When a carriage is slid off its base, the 20 loaded balls on each side must not fall out. The balls are 5 mm and sit in a groove along the carriage, whose body is 100 mm long. Datum: the line of ball centres and the carriage's middle. The groove's edge is 0.5 mm short of the datum line, so the balls stand out.

On the base, the opposite track has a relief 1.6 mm wide that reaches 3.8 mm outboard. At each end, a plastic cap has a slot 0.9 mm wide between 58.6 and 59.5 mm from the middle. A steel plate with a 1.1 mm hole, 2 mm inboard of the datum, has its outer face at 62.3 mm. Nothing may touch the balls' track at 1 m/s. 1,200 a year.

The only free space beside the loaded balls is the relief in the base's track, so the retainer is a wire that runs in it. I bend it from hard-drawn 304, 0.8 mm thick. It lies 3.15 mm outboard of the ball centres: 0.25 mm off the balls, with 0.25 mm to the relief behind and 0.4 mm above and below. The steel plate's hole lets the wire shift by 0.15 mm either way, which leaves at least 0.1 mm both to the balls and to the relief behind. At 3 mm it would be only 0.1 mm off the balls, and could rub on them as they run.

At 59 mm from the middle each end turns inboard through the cap's slot, then lengthwise into the steel plate's hole, where the tip ends flush at 62.3 mm. Cap and plate hold it without any fastener. The bends have a centre-line radius of 1.2 mm.

With the carriage lying on its side, the 20 balls weigh 0.1 N. Even with free ends the 118 mm wire would bow by less than 0.6 mm, too little to let a ball pass.

CAD program (build123d, mm):

```python
"""Ball retainer. A wire outside the loaded row keeps the balls in when the carriage is off the base; its tips stand in the steel plates.

Built about the middle of the carriage's length and width: the line of ball centres is at y = 24.5, and +y points outboard.
"""

from build123d import *

BALL_Y = 24.5
RETURN_CAP_L = 9.5
WIPER_T = 1.5
WIPER_SQUEEZE = 0.2
WIPER_PLATE_T = 1.5
PEG_L = WIPER_T - WIPER_SQUEEZE
POST_L = RETURN_CAP_L + PEG_L
RETAINER_D = 0.8
RETAINER_R = 1.2
RETAINER_Y = BALL_Y + 3.15  # midway between the balls and the relief's back, as the plate's hole lets the wire shift by 0.15
RETAINER_TIP_Y = 22.5
RETAINER_SLOT = 0.9
CARRIAGE_L = 100
END_X = CARRIAGE_L / 2
RETAINER_X, RETAINER_TIP_X = END_X + RETURN_CAP_L - RETAINER_SLOT + RETAINER_D / 2, END_X + POST_L + WIPER_PLATE_T
X = Vector(1, 0, 0)
Y = Vector(0, 1, 0)


def facing(at, way):
    """A place whose z axis points that way."""
    return Plane(origin=at, z_dir=way, x_dir=Y if abs(way.X) else X).location


def symmetric(corners):
    """The corners, completed about u = 0."""
    return [*corners, *[(-c[0], *c[1:]) for c in reversed(corners)]]


corners = symmetric([(RETAINER_TIP_X, RETAINER_TIP_Y), (RETAINER_X, RETAINER_TIP_Y), (RETAINER_X, RETAINER_Y)])
with BuildPart() as retainer:
    with BuildLine():
        FilletPolyline(*corners, radius=RETAINER_R)
    with BuildSketch(Plane(facing((*corners[0], 0), -X))):
        Circle(RETAINER_D / 2)
    sweep()

result = retainer.part
```
